Three small springs in our mask aligner each push against the side of a hardened cross pin. I want one pad that sits between spring and pin in all three places.

Two are in the wafer slides: a 4 mm pin, and a spring of 12 to 22 N, 6.3 mm outside and 4.7 mm inside. The slide moves 5 mm each way over its pad, and the pin reaches in through a slot 5 mm wide.

The third is in the rotating ring: a 5 mm pin, and a spring 6.3 mm outside and 5.1 mm inside that gives 8 N at a length of 7.5 mm. From the pin's surface to the spring's plug there are 13.5 mm. Here the pin also slides across the pad, from 2.25 mm below its axis to 1.75 mm above.

All three bores are 6.8 mm. Nobody will oil these places again. We need 90 a year.

A flat face toward the pin and a spigot toward the spring are all it takes, so the pad is a two-step turned part. Brass slides on hardened steel without seizing, even when dry.

The body is 6.5 mm in diameter. That runs freely in the 6.8 mm bore and can't drop into the 5 mm slot. Less its 0.3 mm chamfer, the face is flat to 2.95 mm from the axis, so the ring's pin, which wanders 2.25 mm, never reaches the edge.

The body is 6 mm long: in the ring, 13.5 mm less the spring's 7.5 mm. Over that length the play in the bore lets it tilt by no more than about 3°.

The spigot is 4.4 mm in diameter, to enter the tighter spring with 0.3 mm to spare, and 4 mm long, well short of the shortest spring.

The model, in FreeCAD:

```python
"""Spring pad. z = 0 is the spring's seat; the far end bears on the cross pin."""

import FreeCAD as App
import Part
from FreeCAD import Vector

SPRING_PAD_L = 6
Z = Vector(0, 0, 1)


def revolved(outline):
    """A half section of corners (r, z), turned about z."""
    corners = [Vector(r, 0, z) for r, z in outline]
    profile = Part.Face(Part.makePolygon(corners + corners[:1]))
    return profile.revolve(Vector(0, 0, 0), Z, 360)


def turned(start, *steps, edge=0.3):
    """A stepped round along z: from start, each step (diameter, to). The ends are chamfered by edge."""
    outline, z = [], start
    for d, to in steps:
        outline += [(d / 2, z), (d / 2, to)]
        z = to
    first, last = outline[0][0], outline[-1][0]
    return revolved([(0, start), (first - edge, start), (first, start + edge), *outline[1:-1], (last, z - edge), (last - edge, z), (0, z)])


result = turned(-4, (4.4, 0), (6.5, SPRING_PAD_L))
Part.show(result)
```
